The rod of a 5 mm stroke air cylinder carries the customer's tool at its tip and the piston at its other end. All positions are measured from the tip, with the rod in.

- The body's front face is at 5. A cover from 7.3 to 14 guides the rod in a 6 mm H8 bore and seals it with a rubber lip, which slides on over the tip.
- A support ring (bore 4.1) starts at 19, and pushes on the rod there. Behind it the piston (bore 4.0) ends at 29, with a 90° countersink 6 across in its rear face. The body's wall follows at once, so nothing may stand proud.
- Both rings stay on for life, and no air may pass along the rod.
- Push 170 N and pull 127 N at proof pressure.
- The tool has an M3 screw, tightened against a spanner.
- Moist air; 10,000 needed yearly.

Moist air and a rubber lip ask for a hard surface that doesn't rust: 304 stainless, turned, ground to 5.95 and hard chromed to 6 e8. The tip has a 1 mm long, 30° chamfer to open the seal.

Flats 5 across and 3.5 long take the spanner. The seal must pass them once, as it slides on: its lip sinks onto the flats, and square ends, 0.475 high, would stand in its way and could cut it. So the ends are 30° slopes, 0.82 long, with their edges smoothed before chroming. They run out at 4.32, which is 0.68 short of the body's face, so they never reach the seal in service. The M3 thread has 6 mm of full depth.

At 19 the rod steps down to a 3.97 stub. The step takes the push. For the pull, a nut would stand proud of the piston, so the stub's end is drilled 3 mm across and its thin lip is flared to 5 in the countersink, 0.2 below the rear face. The lip's 5.3 mm² carries 127 N at 24 MPa. The 0.03 of play along the stub is filled with anaerobic sealant, which keeps the air out.

CAD program (build123d, mm):

```python
"""Piston rod. Rod with a female thread, spanner flats and the hollow-ended stub that takes the piston. Origin: middle of the tip."""

from math import pi, radians, sqrt, tan
from build123d import *

STROKE = 5
LEAD_ANGLE = 30  # of the lead-ins at both ends of the rod, and of the flats' ends
LEAD_SLOPE = tan(radians(LEAD_ANGLE))
TAP_LEAD = 1.5  # pitches that a bottoming tap runs past the full thread; threads are drawn to its tip
LENGTH = 27
REAR_WALL = 3
BORE_DEPTH = LENGTH - REAR_WALL
ROD_SIZE = 6
ROD_D = ROD_SIZE - 0.05  # 6 e8 once plated
ROD_OUT = 5
ROD_TIP_L = 1
ROD_FLATS = 5  # for a 5 mm spanner
ROD_FLAT_L = 3.5  # at full depth, ahead of the sloped ends
ROD_THREAD = 3  # M3 x 0.5
M3_PITCH = 0.5
ROD_THREAD_L = 6
ROD_TAP_L = ROD_THREAD_L + TAP_LEAD * M3_PITCH
ROD_CORE_D = 2.5
ROD_CORE_L = 8
ROD_SINK_D = 3.2
DRILL_POINT = 140
STUB_SIZE = 4
STUB_D = STUB_SIZE - 0.03  # slides into the piston; anaerobic sealant fills the gap, so that no air passes along it
STUB_LEAD_L = 0.3  # before flaring
HOLLOW_D = 3  # leaves a thin lip at the stub's end, which a 90 degree punch flares with about 1.3 kN
HOLLOW_L = 0.8  # ahead of the flare's root
FLARE_D = 5
FLARE_WALL = 0.4
COVER_END = 9  # from the front face
SUPPORT_AT = COVER_END + STROKE
PISTON_SINK_D = 6
ROD_SHANK_L = ROD_OUT + SUPPORT_AT
FLARE_AT = ROD_OUT + BORE_DEPTH - (PISTON_SINK_D - STUB_D) / 2  # its root, from the rod's tip
HOLLOW_AT = FLARE_AT - HOLLOW_L
UP_TO_AXIS = (Align.CENTER, Align.CENTER, Align.MAX)  # a round that runs toward -Z from its place


def flare_section():
    """Half section of the stub's lip as it lies in the piston's countersink."""
    rim = FLARE_WALL / sqrt(2)
    edge = FLARE_AT + (FLARE_D - STUB_D) / 2
    throat = edge + 2 * rim - (FLARE_D - HOLLOW_D) / 2
    with BuildSketch(Plane.XZ) as section:
        Polygon((HOLLOW_D / 2, -FLARE_AT), (HOLLOW_D / 2, -throat), (FLARE_D / 2 - rim, -edge - rim), (FLARE_D / 2, -edge), (STUB_D / 2, -FLARE_AT), align=None)
    return section.sketch


def rod_blank_length():
    """The rod's length before flaring: the straight, chamfered lip holds the metal of the flare."""
    section, lead = flare_section().face(), STUB_LEAD_L * LEAD_SLOPE
    flare = 2 * pi * section.center().X * section.area
    chamfered_off = pi * (STUB_D / 2 - lead / 3) * lead * STUB_LEAD_L
    return FLARE_AT + (flare + chamfered_off) / (pi * (STUB_D**2 - HOLLOW_D**2) / 4)


flared = True

point = 1 / tan(radians(DRILL_POINT / 2))
with BuildPart() as rod:
    Cylinder(ROD_D / 2, ROD_SHANK_L, align=UP_TO_AXIS)
    chamfer(rod.edges().sort_by(Axis.Z)[-1], ROD_TIP_L, ROD_TIP_L * LEAD_SLOPE, reference=rod.faces().filter_by(GeomType.CYLINDER)[0])
    if flared:
        Cylinder(STUB_D / 2, FLARE_AT, align=UP_TO_AXIS)
        revolve(flare_section(), axis=Axis.Z)
    else:
        Cylinder(STUB_D / 2, rod_blank_length(), align=UP_TO_AXIS)
        chamfer(rod.edges().sort_by(Axis.Z)[0], STUB_LEAD_L * LEAD_SLOPE, STUB_LEAD_L, reference=rod.faces().sort_by(Axis.Z)[0])
    # The hollow in the stub's end, with the drill's point
    with Locations((0, 0, -HOLLOW_AT)):
        Cylinder(HOLLOW_D / 2, STUB_SIZE, align=UP_TO_AXIS, mode=Mode.SUBTRACT)
        Cone(HOLLOW_D / 2, 0, HOLLOW_D / 2 * point, align=(Align.CENTER, Align.CENTER, Align.MIN), mode=Mode.SUBTRACT)
    # Thread, and its core hole with the drill's point
    CounterSinkHole(ROD_THREAD / 2, ROD_SINK_D / 2, ROD_TAP_L, 90)
    Hole(ROD_CORE_D / 2, ROD_CORE_L)
    with Locations((0, 0, -ROD_CORE_L)):
        Cone(0, ROD_CORE_D / 2, ROD_CORE_D / 2 * point, align=UP_TO_AXIS, mode=Mode.SUBTRACT)
    # Spanner flats; their ends slope, edges smoothed before chroming, so that the seal's lip rides over them uncut
    flat_end = ROD_FLAT_L + (ROD_SIZE - ROD_FLATS) / 2 / LEAD_SLOPE
    with BuildSketch(Plane.XZ):
        for side in (1, -1):
            Polygon((side * ROD_FLATS / 2, 0), (side * ROD_FLATS / 2, -ROD_FLAT_L), (side * ROD_SIZE / 2, -flat_end), (side * ROD_SIZE / 2, 0), align=None)
    extrude(amount=ROD_SIZE / 2, both=True, mode=Mode.SUBTRACT)

result = rod.part
```
